Needed: 120 a year, to hold a driven wheel endwise on its keyed 45 mm shaft while letting it be drawn off outward for a new tyre. The shaft ends 12 mm inside the hub's outer face and has an M12 thread in its end; the hub has three M8 threads on a 68 mm circle, and openings in the wheel begin at 102 mm diameter. Sideways scrubbing on the rail can push or pull the wheel with about 2 kN, and there are 38 mm of room outside the hub.

If the M12 bolt simply pulled the hub along the shaft, nothing would stop the wheel at the right place and the pull would end in the axle's bearings. So the cap has a 12 mm long spigot that meets the shaft's end just as the flange meets the hub. The bolt then clamps cap and shaft only, and three M8 screws tie the hub to the cap, each taking about 0.7 kN.

It is turned in one piece from S235. The spigot is 44.8 mm in diameter, an easy fit in the 45 mm bore. The flange is 8 mm thick and 88 mm across: that leaves 5.5 mm outside the screw holes and stays clear of the wheel's openings. A 13 mm hole passes the centre bolt.

CAD program (build123d, mm):

```python
"""Wheel cap. Bolted to the wheel, and with its spigot against the shaft's end, so that no bolt pulls on the axle bearings."""

from math import cos, radians, sin
from build123d import *

CLEAR = {4: 4.5, 5: 5.5, 6: 6.6, 8: 9, 10: 11, 12: 13.5, 16: 17.5, 20: 22}  # clearance holes, ISO 273 medium
RAIL_X = 625
WHEEL_W = 70
AXLE_D = 45
AXLE_L = 1296  # it ends inside the wheel hubs, to lie on the mill
WHEEL_CAP_D, WHEEL_CAP_T, WHEEL_CAP_PCD = 88, 8, 68


def polar(r, angle):
    return r * cos(radians(angle)), r * sin(radians(angle))


def circles(plane, d, *points):
    with BuildSketch(plane) as sketch:
        with Locations(*(points or [(0, 0)])):
            Circle(d / 2)
    return sketch.sketch


def outline(plane, *corners):
    """A closed outline; a third number rounds that corner."""
    if sum(a[0] * b[1] - a[1] * b[0] for a, b in zip(corners, corners[1:] + corners[:1])) < 0:
        corners = corners[::-1]
    with BuildSketch(plane) as sketch:
        Polygon(*[c[:2] for c in corners], align=None)
        for x, y, r in [c for c in corners if len(c) > 2]:
            fillet(sketch.vertices().sort_by_distance((x, y, 0))[0], r)
    return sketch.sketch


def turned(*corners):
    """Half the section of a round piece about z, as (diameter, z)."""
    return outline(Plane.XZ, *[(c[0] / 2, *c[1:]) for c in corners])


CUT = Mode.SUBTRACT
WHEEL_CAP_BOLTS = [polar(WHEEL_CAP_PCD / 2, 60 + 120 * k) for k in range(3)]
SPIGOT_D, SPIGOT_L = AXLE_D - 0.2, RAIL_X + WHEEL_W / 2 - AXLE_L / 2
WHEEL_CAP = [(13, -SPIGOT_L), (SPIGOT_D - 2, -SPIGOT_L), (SPIGOT_D, 1 - SPIGOT_L), (SPIGOT_D, 0), (WHEEL_CAP_D, 0), (WHEEL_CAP_D, WHEEL_CAP_T - 1), (WHEEL_CAP_D - 2, WHEEL_CAP_T), (13, WHEEL_CAP_T)]

with BuildPart() as cap:
    revolve(turned(*WHEEL_CAP), Axis.Z)
    extrude(circles(Plane.XY, CLEAR[8], *WHEEL_CAP_BOLTS), WHEEL_CAP_T, mode=CUT)

result = cap.part
```
